- Houses the bush in which a grapple jaw's pivot pin turns; 480 needed a year.
- Datum: the boss's inner end, toward the middle of the machine.
- Holds a pressed steel bush, 60 mm outside and 50 mm long, with its grease groove 11 mm from the datum.
- Passes through a 15 mm side plate that lies 21.5 to 36.5 mm from the datum.
- Shims 80 mm across run against both ends.
- An M8 × 1 nipple feeds the groove. A 15 mm grease coupler must fit on it.
- Load: up to 314 kN across the axis. Mud, hand greasing.
- Both bosses of a jaw must be in line in the finished frame.

Welding will pull the boss out of line, so its accuracy has to come afterwards. I turn it from S355 bar, long and with a small bore, weld it in, then face both ends and bore 60 mm in line with its partner.

An 86 mm outside leaves a 13 mm wall and backs the whole shim. Two 8 mm fillets round it carry the load: 314 kN / (π × 86 × 5.6 × 2) = 104 MPa.

The nipple goes straight over the groove, 10.5 mm from the side plate, so a 15 mm coupler clears the plate by 3 mm. An 8 mm fillet would stand in the coupler's way, so for 25 mm past the nipple the inner fillet is only 5 mm. That takes 25 × 2.1 mm² from the welds' 3026 mm² and raises their stress to 106 MPa. The nipple stands on a 12 mm spot face. All four edges have 1 mm chamfers, which lead the bush in.

CAD program (FreeCAD, mm):

```python
"""Frame boss. Bored, and faced at both ends, in the welded frame."""

import FreeCAD as App
import Part
from FreeCAD import Vector

BOSS_D, BUSH_D, BUSH_L = 86, 60, 50
LEAD_IN = 1
FRAME_NIPPLE_AT = 11
NIPPLE_SEAT_D, NIPPLE_SEAT_R = 12, 42  # spot-faced after welding
NIPPLE_D = 8


def sleeve(outside, bore, length, edge=LEAD_IN / 2):
    """A ring along z from 0, with all four edges broken."""
    ring = Part.makeCylinder(outside / 2, length).cut(Part.makeCylinder(bore / 2, length))
    if edge:
        ring = ring.makeChamfer(edge, [e for e in ring.Edges if isinstance(e.Curve, Part.Circle)])
    return ring


boss = sleeve(BOSS_D, BUSH_D, BUSH_L, LEAD_IN)
nipple_at = Vector(0, NIPPLE_SEAT_R, FRAME_NIPPLE_AT)
boss = boss.cut(Part.makeCylinder(NIPPLE_SEAT_D / 2, BOSS_D / 2, nipple_at, Vector(0, 1, 0)))
boss = boss.cut(Part.makeCylinder(NIPPLE_D / 2, BOSS_D / 2, nipple_at, Vector(0, -1, 0)))

result = boss
Part.show(result)
```
